We need a ring that clamps the outer race of an index table's main bearing to the housing. Heights are from the housing's top face, on the dial axis, in mm.

The race is Ø125 and lies from +11 to +24 on a carrier of Ø129.96, which also centres your part. The race has three Ø1.5 grease holes at +17.5. The housing offers eight M5 threads on radius 72, every 45° from 22.5°. Inside turns a Ø110 flange; a bought wiper, Ø116 × 2, has to run on it just above the bearing. Overhead the Ø160 dial turns, with its underside at +30.

The bearing is regreased from the rear left, at 135°, by a sunk M6 funnel nipple. Stations press with 1,500 N at radius 65, tipping the dial with 98 N m. Chips and dust fall from above. 200 a year.

The ring has to press on the race, not on the housing. Its underside therefore ends 0.2 mm above the deck, while a shoulder at +24 rests on the race. With its top at +29 it passes 1 mm under the dial, and at Ø158 it stays within the dial's edge.

A Ø130 register fits the carrier and a Ø125 seat the race. They are ground in one chucking, so the bearing runs true to the housing.

98 N m loads the worst of eight M5 screws with 98,000 × 72 / (8 × 72² / 2) = 340 N, well within their preload. Their heads are sunk 7 mm.

The nipple sits in a Ø12 pocket, 4 mm deep. Its hole opens into a 2 × 1 mm groove round the race, which feeds all three grease holes. A groove at +25.8 holds the wiper. The ring is turned from C45 hollow bar and blackened.

CAD program (FreeCAD, mm):

```python
"""Bearing ring."""

import math
import FreeCAD as App
import Part
from FreeCAD import Vector

EDGE = 0.5
UNDERCUT, UNDERCUT_W = 0.25, 1.5  # the wheel's relief at a ground seat's shoulder
STATIONS = 8
STEP = 360 / STATIONS
EIGHTHS = [STEP * (k + 0.5) for k in range(STATIONS)]  # the ring's screws
HEIGHT = 80
CARRIER_D = 130
RING_D, RING_H = 158, 29
FLANGE_D = 110
RING_BORE = FLANGE_D + 1
CROSS_D = 125
CROSS_T = 13
CROSS_Z = 91
RACE_SEAT = (CROSS_Z - HEIGHT + 0.5, CROSS_Z - HEIGHT + CROSS_T)  # in the bearing ring, over the deck
RING_GAP = 0.2
RING_SCREW_R, RING_SCREW_SEAT = 72, 22
WIPER_D, WIPER_T, WIPER_Z = 116, 2, 25.8  # over the deck
GREASE_Z, GREASE_GROOVE = CROSS_Z - HEIGHT + CROSS_T / 2, (2, 1)  # over the deck; width and depth of the groove round the outer race
NIPPLE_D = 6
NIPPLE_THREAD = 9
NIPPLE_ANGLE, NIPPLE_ROOM, NIPPLE_SINK = 135, 12, 4
PITCH = {3: 0.5, 4: 0.7, 5: 0.8, 6: 1, 8: 1.25}
TAP_DRILL = {3: 2.5, 4: 3.3, 5: 4.2, 6: 5, 8: 6.8}
CLEAR = {2: 2.2, 3: 3.4, 4: 4.5, 5: 5.5, 6: 6.6, 8: 9}
COUNTERBORE = {4: 8, 5: 10, 6: 11}
UP = Vector(0, 0, 1)


def polar(r, angle, z=0):
    return Vector(r * math.cos(math.radians(angle)), r * math.sin(math.radians(angle)), z)


def radial(r, angle, z):
    """A placement at radius r whose z axis faces away from the z axis."""
    return App.Placement(polar(r, angle, z), App.Rotation(UP, polar(1, angle)))


def half_section(*points):
    """The face through (radius, z) points that is revolved about z."""
    corners = [Vector(r, 0, z) for r, z in points]
    return Part.Face(Part.makePolygon(corners + corners[:1]))


def ring_section(bore, outside, z0, z1):
    return half_section((bore / 2, z0), (outside / 2, z0), (outside / 2, z1), (bore / 2, z1))


def tapped(d, depth):
    """A blind thread down from z = 0; its core hole goes three pitches further."""
    core, end = TAP_DRILL[d], depth + 3 * PITCH[d]
    section = half_section((0, 0), (d / 2, 0), (d / 2, -depth), (core / 2, -depth), (core / 2, -end), (0, -end - 0.3 * core))
    return section.revolve(Vector(0, 0, 0), UP, 360)


def undercut(r, z, way, inside=False):
    """Corners of the relief of a ground seat of radius r, from its shoulder at z; the seat runs on that way."""
    floor, end = r + UNDERCUT if inside else r - UNDERCUT, z + way * UNDERCUT_W
    return [(floor, z), (floor, end), (r, end)]


outside, register, race, lip = RING_D / 2, CARRIER_D / 2, CROSS_D / 2, RING_BORE / 2
(under, over), wiper = RACE_SEAT, WIPER_D / 2
section = half_section(
    (register + EDGE, RING_GAP), (outside - EDGE, RING_GAP), (outside, RING_GAP + EDGE), (outside, RING_H - EDGE), (outside - EDGE, RING_H),
    (lip, RING_H), (lip, WIPER_Z + WIPER_T), (wiper, WIPER_Z + WIPER_T), (wiper, WIPER_Z), (lip, WIPER_Z),
    (lip, over + 0.5), (lip + 2, over + 0.5), (lip + 2, over), *undercut(race, over, -1, inside=True),  # bearing seat 125 H7
    (race, under + EDGE), (race + EDGE, under), *undercut(register, under, -1, inside=True), (register, RING_GAP + EDGE),
)
ring = section.revolve(Vector(0, 0, 0), UP, 360)
for a in EIGHTHS:
    ring = ring.cut(Part.makeCylinder(CLEAR[5] / 2, RING_H, polar(RING_SCREW_R, a)))
    ring = ring.cut(Part.makeCylinder(COUNTERBORE[5] / 2, RING_H - RING_SCREW_SEAT, polar(RING_SCREW_R, a, RING_SCREW_SEAT)))

# Grease goes from the sunk nipple round the groove into the bearing; the spent grease leaves under the wiper's lip
width, depth = GREASE_GROOVE
groove = ring_section(CROSS_D, CROSS_D + 2 * depth, GREASE_Z - width / 2, GREASE_Z + width / 2)
ring = ring.cut(groove.revolve(Vector(0, 0, 0), UP, 360))
nipple = radial(outside - NIPPLE_SINK, NIPPLE_ANGLE, GREASE_Z).toMatrix()
ring = ring.cut(Part.makeCylinder(NIPPLE_ROOM / 2, NIPPLE_SINK + 1).transformed(nipple))
ring = ring.cut(tapped(NIPPLE_D, NIPPLE_THREAD).transformed(nipple))

result = ring.removeSplitter()
Part.show(result)
```
